A sweeper's roller brush turns in a closed chamber under the deck. This is the chamber's rear wall.

Heights are from the road, widths from the machine's middle.
- It joins two upright steel side plates, whose inner faces are at ±312 mm, and the underside of a steel deck at 480 mm.
- A rubber skirt hangs from its rear face by five M5 screws, 140 mm apart and centred, at a height of 73 mm. They are driven from behind; nobody can hold a nut inside.
- Nothing rigid may come lower than 50 mm.
- A sideways push of 1,000 N at the wheels tries to lean the side plates over.
- Wet grit is thrown about inside.
- Yearly need: 100.

A plain sheet closes the chamber and braces the side plates at once. Welded along both sides and the top, it carries the sideways push in shear: 1,000/(624 × 2.5) = 0.6 MPa. An open frame would need corners stiff in bending, and a cover as well.

It is laser-cut from 2.5 mm S235, 624 mm wide and 420 mm high, with no folds. Its lower edge is at 60 mm, which keeps 10 mm above the limit and leaves 9.8 mm of metal under the screw holes.

In 2.5 mm an M5 thread would have only three turns. The five holes are therefore 6.4 mm, for self-clinching nuts that are pressed in from the chamber's side and let the skirt be changed from behind.

The part in build123d (millimetres):

```python
"""Chamber back, drawn lying flat: X runs across from the machine's middle, Y is the height from the road, and Z points forward from the rear face."""

from build123d import *

CLINCH = {3: (4.2, 6.3, 1.5), 5: (6.4, 8.7, 2), 6: (8.7, 11, 4)}  # self-clinching nuts: hole, body, height
PLATE_Y = 312
DECK_Z = 480
CHAMBER_T = 2.5
SILL_Z = 60
SKIRT_Z = SILL_Z + 13
SKIRT_PITCH = 140


def skirt_screws(z=SKIRT_Z):
    return [(k * SKIRT_PITCH, z) for k in range(-2, 3)]


with BuildPart() as back:
    with BuildSketch():
        with Locations((0, (SILL_Z + DECK_Z) / 2)):
            Rectangle(2 * PLATE_Y, DECK_Z - SILL_Z)
        with Locations(*skirt_screws()):
            Circle(CLINCH[5][0] / 2, mode=Mode.SUBTRACT)
    extrude(amount=CHAMBER_T)

result = back.part
```
